When an outboard motor drives, its leg leans on this block. The datum is the leg's axis, level with a 12 mm square steel tube that crosses 55.7 mm ahead of it, between clamp arms 56 mm apart; the block hangs on that tube. The leg is 42 mm across and turns fully round. It bears on a plastic pad of 80 degrees, 23.5 mm outside radius and 12 mm high, with its top at +14 mm, kept in by the head of an M5 screw. Going astern, a hook on the leg must catch the block: its flat wall is 28.1 mm from the axis, its rim is at -1 mm and its floor at -8, where the leg flares out with a 5 mm radius. Outside, the hook reaches 36 mm from the axis, and it must pass the block as the leg turns. Loads are 2.3 kN ahead and 2.1 kN astern. Salt water; 5,000 a year.

One piece has to push back on the leg and, astern, hold it by the hook. I die cast it in A380 as a saddle that reaches round the front of the leg, with a pocket for the pad and an M5 thread beside it.

Two cheeks, 3.4 mm thick, run forward to the tube. Each has a 12.5 mm square socket, made by a slide, so the block can't roll on the tube. Bosses at the sockets reach to 0.3 mm from the arms and keep the block central.

For going astern a lip hangs 7 mm down into the hook, 0.6 mm inside its wall and 1 mm above its floor. The lip's bore widens from radius 21.3 to 24.5 to clear the leg's flare. That thins its lower edge to about 2.8 mm, so its strength is to be tested. The M5 hole stands over the lip's root, so it is only 11.5 mm deep, with 9 mm of thread for a screw 8 mm long; that leaves 1.2 mm of metal under the drill's point. At 15 mm deep it would break through the underside and cut 2.4 mm into the lip's 6.2 mm root, on the face that the hook loads. The block is painted.

The part in CadQuery (millimetres):

```python
"""Thrust block."""

from math import cos, radians, sin, tan
import cadquery as cq

LEG_D = 42
REVERSE_H = 7
LIP_RELIEF = 3.2
TILT_Y = 85
RAKE = 12
ARM_X = 37.5
ARM_T = 19
ARM_GAP = ARM_X - ARM_T / 2
TRIM_R = 161
TRIM_ANGLES = (242.5, 247.5, 252.5)
THRUST_SQUARE = 12
THRUST_ANGLE = radians(TRIM_ANGLES[1] + RAKE)
THRUST_AT = cq.Vector(0, TILT_Y + TRIM_R * cos(THRUST_ANGLE), TRIM_R * sin(THRUST_ANGLE))
SADDLE_R, SADDLE_H, SADDLE_DECK = 27.5, 14, 4
CHEEK_X, CHEEK_T, CHEEK_FOOT, CHEEK_NOSE = 26.5, 3.4, 19, THRUST_AT.y + 12
BOSS_X = ARM_GAP - 0.3
SADDLE_PAD_R, SADDLE_PAD_H, SADDLE_PAD_ARC = 23.5, 12, 80
TAP_DRILL = {5: 4.2}


def mirrored(*half, z=0):
    """A closed outline from its right half, on a plane at height z."""
    points = [*half, *((-x, y) for x, y in half[::-1])]
    return cq.Workplane("XY", origin=(0, 0, z)).polyline(points).close()


def revolved(*corners, arc=360, at=(0, 0, 0)):
    """A solid from corners (r, z), turned about the z axis."""
    return cq.Workplane("XZ", origin=at).polyline(corners).close().revolve(arc, (0, 0, 0), (0, 1, 0))


def post(d, length, at=(0, 0, 0), way=(0, 0, 1), draft=0):
    """A cone that narrows by draft."""
    top = d / 2 - length * tan(radians(draft))
    return cq.Workplane(obj=cq.Solid.makeCone(d / 2, top, length, cq.Vector(*at), cq.Vector(*way)))


def cheek_plane(way):
    """The outside of one cheek's boss, looking inward."""
    return cq.Workplane(cq.Plane(origin=(way * BOSS_X, THRUST_AT.y, 0), xDir=(0, 1, 0), normal=(-way, 0, 0)))


def thrust_socket(way):
    """The square hole in one cheek of the thrust block."""
    side = THRUST_SQUARE + 0.5
    return cheek_plane(way).rect(side, side).extrude(5.2, taper=1.5)


SADDLE_SCREW_AT = (0, SADDLE_R - 0.3, SADDLE_H)  # this screw's head keeps the pad in


def pad_sector(inside, outside, grow=0):
    """Part of a ring about the leg, from its radii below and above."""
    low, arc = SADDLE_H - SADDLE_PAD_H, SADDLE_PAD_ARC + grow
    ring = revolved((inside[0], low), (outside[0], low), (outside[1], SADDLE_H), (inside[1], SADDLE_H), arc=arc)
    return ring.rotate((0, 0, 0), (0, 0, 1), 90 - arc / 2)


def thrust_block_casting():
    """The saddle that the leg pushes on; its origin is on the leg's axis, level with the square tube."""
    r, front, inner = LEG_D / 2 + 0.3, THRUST_AT.y - THRUST_SQUARE / 2 - 0.4, CHEEK_X - CHEEK_T

    # drawn at its wide top, with sharp corners, and narrowing down to the deck
    pocket = (
        mirrored((inner - 0.3, 18.5), (inner, 26), (inner, CHEEK_NOSE + 1), z=SADDLE_DECK + SADDLE_H)
        .offset2D(SADDLE_H * tan(radians(2)), "intersection")
        .extrude(-SADDLE_H, taper=2)
        .cut(post(2 * SADDLE_R + 1, 2 * SADDLE_H, draft=2))
        .cut(post(11.5, 2 * SADDLE_H, (0, SADDLE_SCREW_AT[1], 0), draft=2))
        .cut(mirrored((2, 20), (2, front - 1)).extrude(SADDLE_H + 5, taper=2))
    )

    # the reverse hook catches it
    lip = post(2 * SADDLE_R, REVERSE_H, way=(0, 0, -1), draft=1.5).intersect(
        mirrored((14, 6), (CHEEK_X, 14), (CHEEK_X, 30)).extrude(-REVERSE_H, taper=1.5)
    )

    part = (
        mirrored(
            (SADDLE_R, -1), (SADDLE_R, 17), (CHEEK_X, 26), (CHEEK_X, CHEEK_NOSE), (inner, CHEEK_NOSE), (inner, front)
        )
        .extrude(SADDLE_H, taper=1)
        .cut(pocket)
        .union(lip)
        .cut(revolved((0, -REVERSE_H), (r + LIP_RELIEF, -REVERSE_H), (r, 0), (r + 0.3, SADDLE_H), (0, SADDLE_H)))
        .cut(pad_sector((r - 2, r - 2), (SADDLE_PAD_R, SADDLE_PAD_R + 0.3), 0.6))
    )
    for way in (1, -1):
        foot = (
            cq.Workplane("XY")
            .center(way * (inner + CHEEK_X) / 2, (30 + CHEEK_NOSE) / 2)
            .rect(CHEEK_T, CHEEK_NOSE - 30)
            .extrude(-CHEEK_FOOT, taper=1)
        )
        boss = cheek_plane(way).circle(22 / 2).extrude(3)
        part = part.union(foot).union(boss).cut(thrust_socket(way))
    return part


def tapped_hole(at, m, length, depth):
    """A hole down from a point, with a 118 degree point; the thread is plain, at its major diameter."""
    r = TAP_DRILL[m] / 2
    return revolved(
        (0, 0), (m / 2, 0), (m / 2, -length), (r, -length), (r, -depth), (0, -depth - 0.6 * r), at=at
    )


# the hole stops short of the lip's root; its screw is 8 long
result = thrust_block_casting().cut(tapped_hole(SADDLE_SCREW_AT, 5, 9, 11.5))
```
